Where a palletizing robot's two arms fold, the cable conduit arches over the elbow, and this upright carries it on the lower, outer arm. It stands on that arm's top plate, 200 mm from the elbow's axis. The upper arm is 236 mm wide; its underside is 15 mm and its top 165 mm above the plate. Fins along its top edges stand about 9 mm higher where the conduit crosses them with the elbow folded. When the elbow is folded 133 degrees, the upright passes that arm's side with its centre 28 mm away. There the elbow meets its rubber pads, which can give 3 degrees more in a hard stop and let the centre come to 20 mm. A bought clip with one M5 screw lies on top and holds the conduit's axis 28 mm above its foot and 34.5 mm to one side of the screw. Its foot, 14 mm wide, lies right under the conduit, and a tab 2 mm thick joins it to the screw. The conduit, 34.5 mm thick, must clear the upper arm by at least 50 mm. It pulls sideways with up to 50 N. 120 a year.

Height comes first. The upper arm's top is at 165 mm; a post of 215 mm puts the conduit's axis at 243 and its underside at about 226, which is 61 mm clear of that top and 52 mm clear of its fins.

Thickness is limited by the folded arm, 20 mm from the post's centre when the pads are fully squeezed. A 25.4 mm square bar reaches 18 mm at its corners, so only 2 mm is left in the worst position, and the post must be welded upright and within 1 mm of its place.

Within that, the bar is ample: 50 N at 243 mm is 12 N m, or about 4.5 MPa at the foot. Its bare end would give the clip's foot no seat: that lies 27.5 to 41.5 mm from the screw, and the bar ends at 12.7 mm, so the thin tab alone would carry the conduit. The bar is therefore 210 mm long, and an S235 flat of 52 x 20 x 5 mm is welded on top, reaching 42 mm from the screw on the conduit's side. On the other three sides it leaves 2.7 mm of the bar's end free for the weld; on the fourth the weld lies under the overhang. The conduit's 50 N, 28 mm above the flat, bends it with 1.4 N m, or about 17 MPa, and it passes about 36 mm above the folded arm's fins. The clip's M5 thread, 12 mm deep, is tapped through the flat into the bar once the two are welded.

Sawn S235 bar needs only that flat and, through it, the one hole. It is welded to the arm's top plate and painted with it.

CAD program (CadQuery, mm):

```python
"""Outer post."""

import math
import cadquery as cq

POST = 25.4
FORE_POST_HEIGHT = 215  # over the flat
FLAT_WIDTH, FLAT_T, FLAT_Y = 20, 5, (-42, 10)  # welded on the bar's end; it carries the clip's foot, which lies at -y
PITCH = {4: 0.7, 5: 0.8, 6: 1, 8: 1.25, 10: 1.5, 12: 1.75, 16: 2, 20: 2.5}


def pilot(d, depth):
    """Diameter and depth of the drill that goes before a tap."""
    core = d - PITCH[d] + 0.01
    return round(core, 1) if core < 13 else round(2 * core) / 2, depth + 3 * PITCH[d]


def tapped(d, at, depth):
    """Cutter for a blind tapped hole that goes down from a point."""
    drill_d, drill_depth = pilot(d, depth)
    return (
        cq.Workplane("XZ", origin=at)
        .polyline([
            (0, 0),
            (d / 2, 0),
            (d / 2, -depth),
            (drill_d / 2, -depth),
            (drill_d / 2, -drill_depth),
            (0, -drill_depth - drill_d / 2 / math.tan(math.radians(59))),
        ])
        .close()
        .revolve(360, (0, 0, 0), (0, 1, 0))
    )


FORE_POST_TAP = tapped(5, (0, 0, FORE_POST_HEIGHT), 12)

bar = cq.Workplane("XY").box(POST, POST, FORE_POST_HEIGHT - FLAT_T, centered=(True, True, False))
flat = (
    cq.Workplane("XY", origin=(0, sum(FLAT_Y) / 2, FORE_POST_HEIGHT - FLAT_T))
    .rect(FLAT_WIDTH, FLAT_Y[1] - FLAT_Y[0])
    .extrude(FLAT_T)
)

result = bar.union(flat).cut(FORE_POST_TAP)
```
